- Turns the reel that winds up finished tape; driven through a friction clutch at up to 35 rpm.
- Datum: the front face of the supporting arm; distances run forward.
- Clutch: a driven hub's face, 28 mm across, at 22. Against it, a 3 mm lining and a 3 mm pressure plate that the spindle must turn but let slide; then a coil spring, 12 mm outside and 10 mm long as fitted, a washer and an M8 lock nut. Spring force up to 39 N, torque up to 0.23 N m.
- Two ball bearings, 12 x 24 x 6, at 53 to 59 and 73 to 79; inner rings 15.8 outside. They must also take the spring's push.
- Reel: bore 13 mm, 3 kg, rear face at 99.5, up to 79 wide, its middle then at 139. Behind and in front of it, clamp discs with a 12.8 bore; the front one is 23 long.
- 150 a year.

All the steps share one axis, so the spindle is turned from 303 bar.

The arbor is 12.7 mm, for the 13 mm reel bore and the 12.8 mm discs. It runs to 255 mm; the front disc on the widest reel ends at 202 mm. A 15.5 mm collar at 79 to 81 rests on the front bearing's inner ring. Behind the rear bearing, a circlip groove takes the clutch spring's push of up to 39 N.

The bearing seats are 12.005 mm, a light press. Between them the shaft is 0.2 mm thinner, so the front ring, which goes on from behind, slides freely there.

Next comes the M8 thread for the nut, then a 6 mm tail with a flat 2.2 mm from the axis. The flat turns the pressure plate and lets it slide. The tail starts 1 mm clear of the hub.

At the front bearing, 29 N x 63 mm over 170 mm³ gives 11 MPa.

The model, in CadQuery:

```python
"""Take-up spindle."""

import cadquery as cq

BEARING_6901 = (12, 24, 6, 15.8)
SEAT_GRIP = 0.005
SEAT_RELIEF, SEAT_SPARE = 0.2, 0.5  # a shaft is thinner between its two seats, which are longer than the rings
CIRCLIP_GROOVE_W = 1.1  # DIN 471
COLLAR_T = 2
HOUSING_L = 79
HOUSING_ROOM = 53
ARBOR_D = 12.7
TAKE_UP_L = 255
CLUTCH_HUB = (3, 22)
PRESSURE_T = 3
TAIL_D = 6
TAIL_FLAT = 2.2
LINING_T = 3
EXTERNAL_CIRCLIP_GROOVE = 11.5  # groove diameter


def journal(bearing, start, end):
    """A shaft's steps under a pair of bearings."""
    seat, length = bearing[0] + SEAT_GRIP, bearing[2] + SEAT_SPARE
    return [(seat, start, start + length), (bearing[0] - SEAT_RELIEF, start + length + SEAT_SPARE, end - length - SEAT_SPARE), (seat, end - length, end)]


def turn(steps, edge=0.4):
    """A turned body about z from (diameter, from, to) steps; its two ends are chamfered by edge."""
    rim = [(d / 2, z) for d, a, b in steps for z in (a, b)]
    (r0, z0), (r1, z1) = rim[0], rim[-1]
    rim = [(r0 - edge, z0), (r0, z0 + edge), *rim[1:-1], (r1, z1 - edge), (r1 - edge, z1)]
    return cq.Workplane("XZ").polyline([(0, z0), *rim, (0, z1)]).close().revolve(360, (0, 0, 0), (0, 1, 0))


face = CLUTCH_HUB[1]
length = TAKE_UP_L

thread, clip, collar = face + LINING_T + PRESSURE_T + 5, HOUSING_ROOM, HOUSING_L + COLLAR_T
shaft = turn(
    [
        (TAIL_D, face + 1, thread),
        (8, thread, clip - 4.5),
        (6.2, clip - 4.5, clip - 2.5),
        (BEARING_6901[0] + SEAT_GRIP, clip - 2.5, clip - CIRCLIP_GROOVE_W),
        (EXTERNAL_CIRCLIP_GROOVE, clip - CIRCLIP_GROOVE_W, clip),
        *journal(BEARING_6901, clip, HOUSING_L),
        (15.5, HOUSING_L, collar),
        (ARBOR_D, collar, length),
    ],
    edge=0.8,
)
flat = cq.Workplane("XY", origin=(TAIL_FLAT, 0, face)).box(
    TAIL_D - TAIL_FLAT, TAIL_D, thread - face, centered=(False, True, False)
)

result = shaft.cut(flat)
```
